This part carries the mast of a tracked lifting machine on its slewing ring, one per machine and six a year, outdoors. Measured from the slew axis, a seat ring 368 to 470 mm in diameter bears from below with twelve M12 screws on a 444 mm circle, the first at 15° from straight back, which reach 17 mm above the seat; on top stand two 180 × 70 mm channels, backs 240 mm to each side, with gussets to 270 mm ahead at 225 mm to each side, and two 42 mm stay tubes 285 mm behind and 205 mm to each side. A 100 mm pinion 295 mm behind the axis must be reachable from above, a guard ring of 380 mm radius hangs below, and the mast brings 13 kN m of tilting moment.

The channels stand almost over the screw circle, so the mast's load passes nearly straight down into the bearing, and a flat plate can do the job without ribs.

It is a 20 mm disc of S355, laser cut. The thickness holds the screws' 17 mm of thread. The worst screw sees about 4 × 13 / (12 × 0.444) = 9.8 kN. The radius of 385 mm takes the outer edge of the stays' feet, at 372 mm, and the guard's weld.

A 110 × 150 mm window with 25 mm corners lies over the pinion and clears its teeth by 5 mm fore and aft. Two M6 threads beside it hold a hatch. Screws in four more M6 holes on the screw circle draw the seat ring against the plate while it is welded; their heads lie on its face, so they come out before it is faced. The 240 mm hole in the middle takes out 7 kg where nothing stands.

CAD program (build123d, mm):

```python
"""Turntable."""

import math
from functools import cache
from build123d import *

def polar(r, degrees, at=(0, 0)):
    return at[0] + r * math.cos(math.radians(degrees)), at[1] + r * math.sin(math.radians(degrees))


def circle_of(r, count, start=0):
    return [polar(r, start + k * 360 / count) for k in range(count)]


def grid(xs, ys):
    return [(x, y) for x in xs for y in ys]


def both(size):
    return -size, size


SLEW_X = -750
SLEW_MODULE = 5
RING_TEETH = 100
PINION_TEETH = 18
PINION_X = SLEW_X + SLEW_MODULE * (RING_TEETH + PINION_TEETH) / 2
RING_BOLT_R = (170, 222)
RING_INNER_BOLTS, RING_OUTER_BOLTS = (circle_of(r, 12, 15) for r in RING_BOLT_R)
DECK_CLAMPS, TABLE_CLAMPS = ([polar(r, a) for a in (60, 120, 240, 300)] for r in RING_BOLT_R)  # M6 screws draw each seat down while it is welded, and come out before it is faced
HATCH = (110, 150, 25)
HATCH_SCREWS = grid((0,), both(88))
TABLE_T = 20
TABLE_R = 385


def mid(t, plane=Plane.XY):
    """The plane from which a plate t thick lies evenly about the given one."""
    return plane.offset(-t / 2)


def holes(d, points):
    with Locations(*points):
        Circle(d / 2, mode=Mode.SUBTRACT)


def window(w, h, r, *points):
    with Locations(*points):
        RectangleRounded(w, h, r, mode=Mode.SUBTRACT)


def shifted(points, at):
    return [(at[0] + x, at[1] + y) for x, y in points]


@cache
def make_turntable():
    with BuildPart() as table:
        with BuildSketch(mid(TABLE_T)):
            Circle(TABLE_R)
            holes(240, [(0, 0)])
            holes(12, RING_OUTER_BOLTS)
            holes(6, TABLE_CLAMPS)
            window(*HATCH, (PINION_X - SLEW_X, 0))
            holes(6, shifted(HATCH_SCREWS, (PINION_X - SLEW_X, 0)))
        extrude(amount=TABLE_T)
    return table.part


result = make_turntable()
```
